A mapping camera looks straight down through the belly of a drone, and its 30 mm lens barrel stands 5.5 mm out of the removable cover that carries it. The hood guards that lens from knocks and stray light: it is bonded to the cover's gently sloping, curved outside, concentric with the barrel, within 31 mm of the lens axis, where turning catches begin; the barrel's front opening is 24 mm across, the air passes at 100 km/h, and 100 a year are wanted.

The lens must not be the first thing to touch the ground, so the hood ends 2 mm beyond the barrel, 7.5 mm out from the cover at the lens axis. It is a ring of 46 mm with a 31 mm bore, which clears the barrel by 0.5 mm all round.

Over its last 3 mm the bore opens to 38 mm. That leaves a lip 4 mm thick to take knocks, and keeps it out of the picture: from the edge of the barrel's opening, a ray may lean 7 mm outward in 2 mm, or 74°, before it meets the lip.

The back follows the cover's curve and slope with 0.1 mm for the bond. A turned ring would have to be fitted by hand to that surface; sintered PA12 comes out with it, and 100 a year do not pay for a mould. Dark paint keeps reflections down. A small rounded ear stands out at one side, within the room allowed.

CAD program (FreeCAD, mm):

```python
"""Lens hood, in the aircraft's frame: x to the left, y aft, z up. The lens axis is at x -120, y 426, and the hood's open end faces down."""

import FreeCAD as App
import Part
from FreeCAD import Vector
import math

HALF_SPAN, JOINT = 1404.5, 187.5
WING_ROOT = (223, 31, 462, 4.5, 50)  # on the centreline: leading edge y and z, chord, trailing edge z, thickness
WING_TIP = (974, -9, 246, -15, 23)
CAMBER, REFLEX = 0.07, 0.85  # low-moment mean line
TRAIL = 1.75  # trailing edge thickness: two skins and their bond line
LENS_AT, LENS_D, HOOD_D = (-120, 426), 30, 46
INNER_RIB_X = 60.5


def mix(a, b, share):
    return a + (b - a) * share


def foil_point(row, f, side, inset):
    """y and z of a section's upper (1), lower (-1) or mean (0) line at the share f of its chord."""
    y, z, chord, z_trail, thick = row

    def at(f):
        half = 5 * thick * (0.2969 * f**0.5 - 0.126 * f - 0.3516 * f**2 + 0.2843 * f**3 - 0.1036 * f**4) + TRAIL / 2 * f
        return y + chord * f, mix(z, z_trail, f) + CAMBER * chord * f * (1 - f) * (REFLEX - f) + side * half

    (y0, z0), (y1, z1) = at(f), at(f + 1e-9)
    slope, sweep = math.atan2(z1 - z0, y1 - y0), math.atan2(WING_TIP[0] - WING_ROOT[0], HALF_SPAN)
    return y0 + side * inset * math.sin(slope) * (1 - f) / math.cos(sweep), z0 - side * inset * math.cos(slope)


def wing_point(x, f, side, inset=0):
    root, tip = foil_point(WING_ROOT, f, side, inset), foil_point(WING_TIP, f, side, inset)
    return Vector(x, *(mix(a, b, abs(x) / HALF_SPAN) for a, b in zip(root, tip)))


def wing_z(x, y, side, inset=0):
    low, high = 0, 1
    for _ in range(22):
        f = (low + high) / 2
        low, high = (f, high) if wing_point(x, f, side, inset).y < y else (low, f)
    return wing_point(x, f, side, inset).z


def curve(points):
    spline = Part.BSplineCurve()
    spline.interpolate(Points=points, Parameters=[float(k) for k in range(len(points))])
    return spline.toShape()


def wing_room(x0, x1, inset):
    """The wing ahead of its thin trailing edge, with its surface moved in by inset; a negative inset moves it out."""
    shares = [0.8 * (1 - math.cos(math.pi * k / 32)) for k in range(17)]
    wires = []
    for x in (x0, x1):
        points = [wing_point(x, f, 1, inset) for f in shares[::-1]] + [wing_point(x, f, -1, inset) for f in shares[1:]]
        wires.append(Part.Wire([curve(points), Part.makeLine(points[-1], points[0])]))
    return Part.makeLoft(wires, True, True)


MAPPING_SEAT_Z = wing_z(*LENS_AT, -1) + 8.5
LENS_FRONT = -14


def stub_room(inset):
    return wing_room(-JOINT, -INNER_RIB_X, inset)


foot = Vector(*LENS_AT, MAPPING_SEAT_Z + LENS_FRONT - 2)
hood = Part.makeCylinder(HOOD_D / 2, 12, foot)
hood = hood.fuse(Part.makeCylinder(5, 12, foot + Vector(-13, -22, 0))).removeSplitter()
hood = hood.cut(Part.makeCylinder(LENS_D / 2 + 0.5, 12, foot))
hood = hood.cut(stub_room(-0.1))
hood = hood.cut(Part.makeCylinder(HOOD_D / 2 - 4, 3, foot))

result = hood.removeSplitter()
Part.show(result)
```
